Fitters fix a syringe's plunger to a pump's arm with this screw, by hand or with a key, and must be able to change syringes often in a damp cabinet. The plunger end is 6 mm thick, has a cross hole for M4 and lies against the arm's 9.2 mm round boss, whose M4 thread is 17.5 mm deep; the screw must also seat on the bare boss when no syringe is fitted. No part of the pump stands in front of the plunger end, the plunger pushes across the screw with 100 N, or 320 N if the drive stalls, and 600 are made a year.

The shank is 16 mm long: 6 mm passes through the plunger and 10 mm stays in the thread. Without a syringe it still seats, because the thread is 17.5 mm deep. To free the plunger, the screw is drawn out by its full 16 mm, which with the 11 mm knob takes 27 mm in front of the plunger end. A common angled 4 mm key, 29 mm on its short leg, needs 11 + 29 = 40 mm, so the cabinet must leave 40 mm free there while syringes are changed.

It is turned from 303 bar, which needs no coating. The knob is 9 mm across, just under the boss's 9.2 mm, and 11 mm long, with a straight knurl for wet fingers. A 4 mm hexagon socket takes a key. A thread relief under the head lets it bear flat, and a cone keeps that seat clear of the knurl.

If the plunger is loose, its push acts 3 mm from the boss. The 3.14 mm thread core then bends with 100 x 3 / 3.04 = 99 MPa, which is safe. A 320 N stall would give 316 MPa and could bend it. Tightened with the key, friction on the boss carries part of the load. M4 is set by the plunger, so this limit is accepted; the screw is quickly replaced.

CAD program (build123d, mm):

```python
"""Thumbscrew."""

import math
from build123d import *

KNOB_D, KNOB_LENGTH, KNOB_SHANK, KNOB_SOCKET, KNOB_FLUTES = 9, 11, 16, 4, 28
KNOB_CONE, KNOB_MOUTH, KNOB_RELIEF = 1.5, 5, (3.1, 1.6)  # the relief's diameter and width
LEAD_IN = 0.3


def point_length(d):
    """Of a 118 degree drill."""
    return d / 2 / math.tan(math.radians(59))


def turned(profile):
    """The solid of a half section, given as (radius, z)."""
    return Solid.revolve(Face(Wire.make_polygon([(r, 0, z) for r, z in profile])), 360, Axis.Z)


class Bore(BasePartObject):
    """A hole down from its mouth: steps of (diameter, depth), a lead-in, and a drill's point or a flat end."""

    def __init__(self, *steps, lead_in=LEAD_IN, pointed=False):
        profile, top = [(0, 0)] + [(steps[0][0] / 2 + lead_in, 0)] * (lead_in > 0), lead_in
        for d, depth in steps:
            profile += [(d / 2, -top), (d / 2, -depth)]
            top = depth
        profile.append((0, -top - pointed * point_length(d)))
        super().__init__(turned(profile), mode=Mode.SUBTRACT)


r, (neck, relief) = KNOB_D / 2, KNOB_RELIEF
with BuildPart() as screw:
    add(turned([(0, -KNOB_SHANK), (1.5, -KNOB_SHANK), (2, 0.5 - KNOB_SHANK), (2, -relief), (neck / 2, -relief), (neck / 2, 0), (r - KNOB_CONE, 0),
                (r, KNOB_CONE), (r, KNOB_LENGTH - 0.5), (r - 0.5, KNOB_LENGTH), (0, KNOB_LENGTH)]))
    with BuildSketch():  # straight knurl
        with PolarLocations(r + 0.15, KNOB_FLUTES):
            Rectangle(0.55, 0.55, rotation=45)
    extrude(amount=KNOB_LENGTH, mode=Mode.SUBTRACT)
    with BuildSketch(Plane.XY.offset(KNOB_LENGTH)):
        RegularPolygon(KNOB_SOCKET / 2 + 0.03, 6, major_radius=False)
    extrude(amount=-KNOB_SOCKET, mode=Mode.SUBTRACT)
    with Locations((0, 0, KNOB_LENGTH)):
        Bore((KNOB_SOCKET, KNOB_SOCKET + 1), lead_in=(KNOB_MOUTH - KNOB_SOCKET) / 2, pointed=True)

result = screw.part
```
